A console's posable arm has a metal bar inside; this is the front half of the skin round it. 4,000 are needed a year, for left and right arms. Datum: shoulder axis z 0, arm's middle plane x 0, joint with the rear half y 0, front −y, mm.

- Bar: 15 thick, x 13.5 to 28.5 on the outer side, edges at y ±19, set back to ±17 from z −72.9 to −147.1. It carries the arm's load.
- Rear half: 4.2 tapping screws arrive at x 0, z −92 and −128, and reach 10 past the joint.
- Shoulder: opening 72 × 73, corners 14; its lower rim rises from z −67 to −60 at the front corners. Stay below z −48.
- Elbow axis z −185. The forearm's bar, x ±7.5, 24 wide, swings 0 to 60° forward; its round head, and the stop disc beside it, out to 15.5 on the nut's side, are 64 across about the axis. The forearm's skin clears a drum 72 wide, radius 37, rims rounded by 12.
- Elbow nut, 24 across flats, on one side needs a socket spanner, and an M8 screw on the other a 5 mm hexagon key; the nut's axle stands out to 40.5 from the middle plane.
- Gripped and wiped daily.

With the load in the bar, this half only has to cover it and stay put. ABS, injection moulded at 2.5 mm, is enough.

It is 70 mm wide and 36 mm deep, with 14 mm rounded edges, and ends in a barrel of 36 mm radius about the elbow, so the forearm clears it throughout its swing. Its inside, of 33.5 mm radius, clears the head of the forearm's bar and the stop disc by 1.5 mm. The top stops at z −52, hidden in the shoulder.

Two ribs, at z −74 and −146, grip the bar in notches. They lie at the ends of the bar's set-back length, so the skin cannot slide along it. The notches are repeated on both sides of the middle, so one mould serves left and right arms.

Between the ribs, two 8.4 mm bosses take the screws. A 17.4 mm slot through the front of the barrel lets the forearm's bar swing. Half of a 34 mm hole in each side gives a socket spanner access to the nut, and a hexagon key to the screw.

The model, in build123d:

```python
"""Upper arm front."""

import math
from functools import cache
from build123d import *

THIN_WALL = 2.5
DRAFT = 1
PAST = 6  # a half body is drawn this far past its parting plane
BOSS_D = 8.4
PILOT_D = 3.3
CORE_DRAFT = 0.55
UPPER_L = 185
BAR_T = 15
BAR_W = 38
ELBOW_HOLE = 34  # through each side, for the tools that set the elbow
UPPER_RIBS, UPPER_SCREWS, RIB_T, BAR_NOTCH = (-74, -146), (-92, -128), 1.6, 2  # z
UPPER_W, UPPER_R, UPPER_EDGE, UPPER_TOP = 70, 36, 14, -52
COLLAR_T = 4
FRICTION_T = 2
UPPER_BAR_X = BAR_T / 2 + FRICTION_T + COLLAR_T  # its inner face


def tan(degrees):
    return math.tan(math.radians(degrees))


def block(x, y, z):
    """A box between two values on each axis."""
    x, y, z = sorted(x), sorted(y), sorted(z)
    return Solid.make_box(x[1] - x[0], y[1] - y[0], z[1] - z[0], Plane((x[0], y[0], z[0])))


ALL = (-1300, 1300)


def rod(at, way, d, length, taper=0.0):
    """A round post from a point along a direction; it widens by the taper."""
    plane = Plane(at, z_dir=way)
    return Solid.make_cone(d / 2, d / 2 + length * tan(taper), length, plane) if taper else Solid.make_cylinder(d / 2, length, plane)


@cache
def upper_body(depth):
    """The front half of the upper arm, which ends in a barrel about the elbow."""
    r, half = UPPER_R - depth, UPPER_W / 2 - depth
    top = UPPER_TOP + PAST * bool(depth)
    with BuildPart() as body:
        with BuildSketch(Plane.YZ):
            with BuildLine():
                RadiusArc((-r, -UPPER_L), (0, -UPPER_L - r), -r)
                Polyline((0, -UPPER_L - r), (PAST, -UPPER_L - r), (PAST, top), (-r, top - (r + PAST) * tan(DRAFT)), (-r, -UPPER_L))
            make_face()
        extrude(amount=UPPER_W, both=True)
        with BuildSketch():
            Polygon((half + PAST * tan(DRAFT), PAST), (-half - PAST * tan(DRAFT), PAST), (UPPER_W * tan(DRAFT) - half, -UPPER_W),
                    (half - UPPER_W * tan(DRAFT), -UPPER_W), align=None)
        extrude(amount=-2 * UPPER_L, mode=Mode.INTERSECT)
        fillet([e for e in body.edges() if abs(e.center().X) > half - 2 and e.center().Y < PAST - 1 and e.center().Z < top - 1], UPPER_EDGE - depth)
    return body.part.solid()


def hollowed(outside, room, windows=()):
    with BuildPart() as moulding:
        add(outside)
        add(room, mode=Mode.SUBTRACT)
        if windows:
            add(windows, mode=Mode.SUBTRACT)
    return moulding.part


def boss(seat, way, d=BOSS_D, pilot=PILOT_D, length=52):
    """A screw boss that stands on the wall, cored down to it."""
    return rod(seat, way, d, length, CORE_DRAFT).cut(rod(seat, way, pilot, length, -CORE_DRAFT))


def notch(x, z, depth):
    """A slot from the seam, between two values of x at its floor and two of z; it opens toward the seam."""
    (left, right), draft = sorted(x), (depth + 1) * tan(DRAFT)
    return Solid.extrude(Face(Wire.make_polygon([(left, -depth, z[0]), (right, -depth, z[0]), (right + draft, 1, z[0]), (left - draft, 1, z[0])])), (0, 0, z[1] - z[0]))


def upper_room(posts, slot):
    with BuildPart() as room:
        add(upper_body(THIN_WALL))
        for z in UPPER_RIBS:  # each rib holds the bar by a notch in its edge, on either side
            with BuildSketch(Plane.YZ):
                Polygon((-5, z - RIB_T / 2), (-5, z + RIB_T / 2), (-UPPER_R, z + RIB_T / 2 + 0.3), (-UPPER_R, z - RIB_T / 2 - 0.3), align=None)
            extrude(amount=UPPER_W / 2, both=True, mode=Mode.SUBTRACT)
            for s in (-1, 1):
                add(notch((s * (UPPER_BAR_X - 0.15), s * (UPPER_BAR_X + BAR_T + 0.15)), (z - RIB_T, z + RIB_T), BAR_W / 2 - BAR_NOTCH + 0.1))
        add(posts, mode=Mode.SUBTRACT)
        add(notch((-BAR_T / 2 - 1.2, BAR_T / 2 + 1.2), (-UPPER_L - UPPER_R - 1, -UPPER_L + 2), slot))  # the forearm's bar swings here
        add(rod((-UPPER_W, 0, -UPPER_L), (1, 0, 0), ELBOW_HOLE, 2 * UPPER_W))
    return room.part


def upper_arm_front_form():
    return upper_body(0) & block(ALL, (-100, 0), ALL), upper_room([boss((0, 0, z), (0, -1, 0)) for z in UPPER_SCREWS], UPPER_R + 1)


result = hollowed(*upper_arm_front_form())
```
